This part carries a silica window inside a 304 steel vacuum flange and keeps the flange's strain out of it. Depths count from its vacuum end towards the air.

- Flange: bore 16.6 mm to 0.8 mm depth, then a shoulder facing the air; bore 17.4 mm to 2.55 mm; then a 20 mm pocket with a 0.4 mm root radius. At depth 0 the bore ends in a lip 0.3 mm wide, for a gas-tight joint made from the vacuum side.
- Keep 0.2 mm off the flange beyond the shoulder.
- Window: 19 mm across, vacuum face at 3.1 mm. Lead-silver solder (melts at 305 °C) holds its rim from 4.0 to 5.2 mm, in a cold gap of 0.05 to 0.15 mm. Nothing else may touch it.
- Clear view 16 mm.
- Air pushes the window towards the vacuum with 30 N.
- −100 to 200 °C; silica hardly expands.
- 1,500 a year.

Between 20 and 200 °C, steel outgrows the 19 mm window by 0.06 mm, so this part has to flex. Neck, web and cup are one 0.15 mm wall with two bends. The 30 N bends the 1.3 mm web at 91 MPa at most; a 0.10 mm wall could see about 200, near yield.

The clearances set the rest. The cup is 19.6 mm outside and 19.3 mm inside, for a 0.15 mm solder gap. The web lies from 2.75 to 2.9 mm, 0.2 mm off the glass.

At the vacuum end, a lip 16.56 mm across and 0.28 mm thick matches the flange's lip, and the two are welded without filler, 304 to 304. A shoulder 0.8 mm down takes the air's push, so the weld doesn't. From there the bore tapers from 16 to 16.7 mm, which thins the wall gradually.

It is turned from heavy tube in one chucking, outside first, then the bore from the free end, so the thin wall is never gripped. The solder band is nickel-plated.

The model, in CadQuery:

```python
"""Sleeve. Origin: the middle of the weld lip's top. Below it come the shoulder, the neck, the web and the window's cup."""

import cadquery as cq

FLOOR_DEPTH = 1.2  # from the flange's sealing face down to the top of the weld lip
VIEW_D = 16
LIP_W = 0.3
LIP_L = 0.8  # down to the shoulder that stops the sleeve and bears the air's load
LIP_PLAY = 0.04
BEAD_R = 0.2  # the lips are turned square and the weld rounds them; without its ripples
LAND_D = VIEW_D + 2 * LIP_W
LIP_D = LAND_D - LIP_PLAY
WINDOW_D = 19
WINDOW_DEPTH = 4.3  # from the sealing face too, so 3.1 below the top of the lip
BRAZE_START = 0.9  # from the vacuum face; beside this bare rim the cup is free to flex
BRAZE_LAP = 1.2
BRAZE_GAP = 0.15
SLEEVE_WALL = 0.15
NECK_D = 17
TAPER_L = 0.6  # the bore widens from the lip to the neck
BEND_R = 0.2  # inside the web's two bends
WEB_GAP = 0.2  # the web stays off the glass, and the cup pumps out through this gap
NECK_BORE = NECK_D - 2 * SLEEVE_WALL
BEND_OUTER_R = BEND_R + SLEEVE_WALL
WEB_DEPTH = WINDOW_DEPTH - WEB_GAP - FLOOR_DEPTH
NECK_L = WEB_DEPTH - SLEEVE_WALL
CUP_BORE = WINDOW_D + 2 * BRAZE_GAP
CUP_D = CUP_BORE + 2 * SLEEVE_WALL
SLEEVE_L = WEB_DEPTH + WEB_GAP + BRAZE_START + BRAZE_LAP

sleeve = (
    cq.Workplane("XZ")
    .moveTo(LIP_D / 2, 0)
    .lineTo(VIEW_D / 2 + BEAD_R, 0)
    .tangentArcPoint((-BEAD_R, -BEAD_R))
    .lineTo(VIEW_D / 2, -LIP_L)
    .lineTo(NECK_BORE / 2, -LIP_L - TAPER_L)
    .lineTo(NECK_BORE / 2, -WEB_DEPTH + BEND_OUTER_R)
    .tangentArcPoint((BEND_OUTER_R, -BEND_OUTER_R))
    .lineTo(CUP_BORE / 2 - BEND_R, -WEB_DEPTH)
    .tangentArcPoint((BEND_R, -BEND_R))
    .lineTo(CUP_BORE / 2, -SLEEVE_L)
    .lineTo(CUP_D / 2, -SLEEVE_L)
    .lineTo(CUP_D / 2, -NECK_L - BEND_OUTER_R)
    .tangentArcPoint((-BEND_OUTER_R, BEND_OUTER_R))
    .lineTo(NECK_D / 2 + BEND_R, -NECK_L)
    .tangentArcPoint((-BEND_R, BEND_R))
    .lineTo(NECK_D / 2, -LIP_L)
    .lineTo(LIP_D / 2, -LIP_L)
    .close()
    .revolve(360, (0, 0, 0), (0, 1, 0))
)

result = sleeve
```
